This plate is the backbone of a robot's squeegee and the roof of its suction chamber. Datum: middle of the drive axle, x rearward; the underside lies 60 mm above the floor.

Two curved blades hang below on upright rails, 4 mm thick, which stand between the two blade lines. Rear blade line: x 168 at the middle, R700 to ±13°, 5 mm straight, then R115 to ±76°. Front: x 136, R480 to ±20°, 5 mm straight, R190 to ±46°. Blade fixings stand out 7 mm, forward of the front line and rearward of the rear one.

On top come a guide rail with M5 screws at (136, ±102), and two support-wheel arms, each with two M5 screws 19 mm apart, centred on (140, ±165) and turned 23° outward. A suction tube of 25 mm, bore 22, joins at (137, −134).

The blades press with 30 N; a knock of about 350 N reaches the guide-rail screws. The chamber must be airtight. Dirty water, detergent. 1,000 a year.

Everything on the squeegee is located by this plate, so it is one flat laser-cut crescent with all holes cut in the same setting. It follows the two blade lines, 7 mm ahead of the front one and 12 mm behind the rear one, so it covers the blade fixings. The result is 51 mm deep in the middle and about 523 mm wide, with horns that curve forward. Both corners of each horn are rounded to R5: left sharp, the outer one, at the squeegee's widest point, could hurt an ankle or a hand.

The thickness is 5 mm. That gives the M5 screws a full diameter of thread in the plate itself, with no nuts hanging in the water below.

Stainless 304 stands the detergent and welds well. The two rails and the suction tube are welded on all along, which seals their seams and turns the flat plate into a stiff channel. The rails are welded along their blade faces, in a 2 mm bevel dressed flush so that the blades lie flat; the bevel, along each rail's top edge, is asked of the rails' designer. On the chamber side the seams would run into four M5 holes: in each arm's pair the hole nearer the middle touches the rear rail, and the holes near the tips lie only 1.1 mm from both rails. The suction hole is 21.5 mm, just inside the tube's bore. Two M5 threads near the tips and two M3 threads take small fittings. All ten threads in the plate open into the chamber, so each must have its screw, set in thread locker, or it leaks air. Powder coat follows after welding.

The part in CadQuery (millimetres):

```python
"""Squeegee plate. The origin lies on the floor under the middle of the drive axle; x runs rearward, y to the robot's right, z up."""

import math
import cadquery as cq

OUTRIGGER_PITCH = 19
REAR_BOW, FRONT_BOW, BOW_FLAT = (168, 700, 13, 115, 76), (136, 480, 20, 190, 46), 5
BAR_LOW = 60
BAR_TOP = 65
SWING_X = -100
SWING = 10
SWING_R = 257
SWING_W = 18
SWING_LOBE = 12
GUIDE_D = 16
GUIDE_PLAY = 0.15
FRONT_SPREAD = 11
PORT_AT = (137, -134)
PORT_TUBE = 25
SQUEEGEE_OUTRIGGERS = [(140, s * 165, s * 23) for s in (-1, 1)]
END_SCREWS, PLUG_SCREWS = ([(x, s * y) for s in (-1, 1)] for x, y in ((72, 238), (116, 180)))


def sin(degrees):
    return math.sin(math.radians(degrees))


def cos(degrees):
    return math.cos(math.radians(degrees))


def outrigger_screws(places):
    return [(x - s * sin(a) * OUTRIGGER_PITCH / 2, y + s * cos(a) * OUTRIGGER_PITCH / 2) for x, y, a in places for s in (-1, 1)]


def bow_point(bow, angle, out, run=0):
    """The point out behind a bow where it has turned by angle, and run further along its tangent."""
    x, r1, a1, r2, _ = bow
    a, side = abs(angle), math.copysign(1, angle)
    if a <= a1:
        cx, cy, r = x - r1, 0, r1
    else:
        cx, cy, r = x - r1 + (r1 - r2) * cos(a1) - BOW_FLAT * sin(a1), (r1 - r2) * sin(a1) + BOW_FLAT * cos(a1), r2
    return cx + (r + out) * cos(a) - run * sin(a), side * (cy + (r + out) * sin(a) + run * cos(a))


def draw_bow(outline, bow, out, tail, s):
    """Draws a bow from its tail on side -s, where the outline stands, to its tail on side s."""
    a1, a2 = bow[2], bow[4]
    middle = (a1 + a2) / 2
    return (
        outline
        .lineTo(*bow_point(bow, -s * a2, out))
        .threePointArc(bow_point(bow, -s * middle, out), bow_point(bow, -s * a1, out, BOW_FLAT))
        .lineTo(*bow_point(bow, -s * a1, out))
        .threePointArc(bow_point(bow, 0, out), bow_point(bow, s * a1, out))
        .lineTo(*bow_point(bow, s * a1, out, BOW_FLAT))
        .threePointArc(bow_point(bow, s * middle, out), bow_point(bow, s * a2, out))
        .lineTo(*bow_point(bow, s * a2, out, tail))
    )


def crescent(front, rear, z):
    """The outline between two bows, each given as (bow, out, tail)."""
    (front_bow, front_out, front_tail), (rear_bow, rear_out, rear_tail) = front, rear
    outline = cq.Workplane("XY", origin=(0, 0, z)).moveTo(*bow_point(rear_bow, -rear_bow[4], rear_out, rear_tail))
    outline = draw_bow(outline, *rear, 1)
    outline = outline.lineTo(*bow_point(front_bow, front_bow[4], front_out, front_tail))
    return draw_bow(outline, *front, -1).close()


def on_swing(radius, angle):
    return SWING_X + radius * cos(angle), radius * sin(angle)


GUIDE_OFFSET = (SWING_W + GUIDE_D + GUIDE_PLAY) / 2
SWING_END = FRONT_SPREAD + SWING + math.degrees(math.sqrt((SWING_LOBE + GUIDE_D / 2) ** 2 - GUIDE_OFFSET ** 2) / (SWING_R - GUIDE_OFFSET / 2))
SWING_SCREWS = [on_swing(SWING_R, s * SWING_END) for s in (-1, 1)]

plate = crescent((FRONT_BOW, -7, 16), (REAR_BOW, 12, 10), BAR_LOW).extrude(BAR_TOP - BAR_LOW)
# the horns' forward and outer corners
plate = plate.edges("|Z").filter(lambda e: e.Center().x < 60 and abs(e.Center().y) > 240).fillet(5)
for points, d in ((outrigger_screws(SQUEEGEE_OUTRIGGERS) + END_SCREWS + SWING_SCREWS, 5), (PLUG_SCREWS, 3), ([PORT_AT], PORT_TUBE - 3.5)):
    plate = plate.faces(">Z").workplane(origin=(0, 0, BAR_TOP)).pushPoints(points).hole(d)

result = plate
```
